- Holds the mains connections of a 220 V pump, on the side of its cast casing.
- Datum: centre of the box's back; x runs along the pump to the front, y up.
- Casing bosses, all M4: two for the box at (−12, −22) and (−12, 4); one for the capacitor's ear at (24, −24); one for earth at (−30, −20), 10 mm wide, which stands 3 mm into the box.
- Motor leads come through an 11 mm hole at (11, −22) and must not rub on metal.
- Contents: capacitor 47 × 34 × 20 mm with its ear at one end; four-pole strip, 31 × 16.5 × 13 mm, with screw holes 16 mm apart, wired from below and above.
- A 6.4 mm cord enters from the rear through an M12 gland.
- A lid closes the side away from the casing. No live part may be touched.
- Room: 110 × 80 × 32 mm.
- 20,000 a year.

The box insulates live parts, so it is moulded in flame-retardant PC-ABS V0, with 2.5 mm walls.

The contents set its size. The capacitor stands upright at the front end, over its ear's boss. The strip lies beside it, with the cord's end behind. That needs 92 × 66 mm, and 24 mm of depth leaves 1.5 mm over the capacitor. The walls lean out by 1° toward the lid, for release from the mould.

The strip sits 9 mm up on two ribbed bosses with pilot holes. The wires then run at a height where they bend easily into its clamps.

A spout on the back, 10.2 mm wide and 10 mm long, lines the casing's hole and keeps the leads off its metal wall. Its bore is 6.6 mm.

A clearance hole lets the earth boss stand free inside, so earth never depends on plastic. The gland's 12.4 mm hole is in the rear wall and needs a slide in the mould. Two posts take the lid's screws; they are cored from the back to keep their walls even.

The part in build123d (millimetres):

```python
"""Terminal box."""

import math
from build123d import *

BOX_L, BOX_W, BOX_H, BOX_R, BOX_T = 92, 66, 24, 4, 2.5
EAR_AT = (24, -24)
EARTH_AT = (-30, -20)
BOX_SCREWS = [(-12, -22), (-12, 4)]
BOX_BOSS = 10
SPOUT_AT, SPOUT_D, SPOUT_BORE, SPOUT_L = (11, -22), 10.2, 6.6, 10
STRIP_AT = (-12, -3, 9)
POLE_PITCH = 8
STRIP_W = 16.5
GLAND_Y, GLAND_Z, GLAND_HOLE = 18, 11.5, 12.4
LID_SCREWS = [(0, -29), (0, 29)]
GUARD_PILOT = 2.3
ON_BASE = (Align.CENTER, Align.CENTER, Align.MIN)
CUT = Mode.SUBTRACT


def peg(at, along, d, length, draft=0, mode=Mode.ADD):
    """A round boss or hole that narrows by its draft."""
    with Locations(Plane(origin=at, z_dir=along).location):
        if draft:
            Cone(d / 2, d / 2 - length * math.tan(math.radians(draft)), length, align=ON_BASE, mode=mode)
        else:
            Cylinder(d / 2, length, align=ON_BASE, mode=mode)


def box_shape(inset, start, height):
    """The terminal box's plan, widening by 1 degree toward the lid."""
    with BuildPart() as shape:
        with BuildSketch(Plane.XY.offset(start)):
            RectangleRounded(BOX_L - 2 * inset, BOX_W - 2 * inset, BOX_R - inset)
        extrude(amount=height, taper=-1)
    return shape.part


room = box_shape(BOX_T, BOX_T, BOX_H)
with BuildPart() as box:
    add(box_shape(0, 0, BOX_H))
    fillet(box.edges().group_by(Axis.Z)[0], 2)
    add(room.fillet(0.5, room.edges().group_by(Axis.Z)[0]), mode=CUT)
    for at in LID_SCREWS:
        peg((*at, BOX_H), (0, 0, -1), 6.5, BOX_H - BOX_T, -0.7)
        peg((*at, BOX_H), (0, 0, -1), GUARD_PILOT, 9, mode=CUT)
        peg(at, (0, 0, 1), 3.8, BOX_H - 11, 1, CUT)
    for side in (-1, 1):  # ribbed bosses under the terminal strip
        top = Vector(STRIP_AT) + (side * POLE_PITCH, 0, 0)
        peg(top, (0, 0, -1), 5, top.Z - BOX_T, -1)
        with BuildSketch(Plane(top, x_dir=(0, 1, 0), z_dir=(0, 0, -1))):
            SlotOverall(STRIP_W, 1.8)
        extrude(amount=top.Z - BOX_T, taper=-1)
        peg(top, (0, 0, -1), 1.75, 7.6, mode=CUT)
    peg(SPOUT_AT, (0, 0, -1), SPOUT_D, SPOUT_L, 2)  # lines the motor leads' hole in the crankcase
    for at, d in ((SPOUT_AT, SPOUT_BORE), (EARTH_AT, BOX_BOSS + 1.2), (EAR_AT, 4.6), *[(at, 4.6) for at in BOX_SCREWS]):
        peg((*at, BOX_T), (0, 0, -1), d, BOX_T + SPOUT_L, 1, CUT)
    peg((-BOX_L / 2 - 0.5, GLAND_Y, GLAND_Z), (1, 0, 0), GLAND_HOLE, BOX_T + 1, 2, CUT)  # for the M12 gland

result = box.part
```
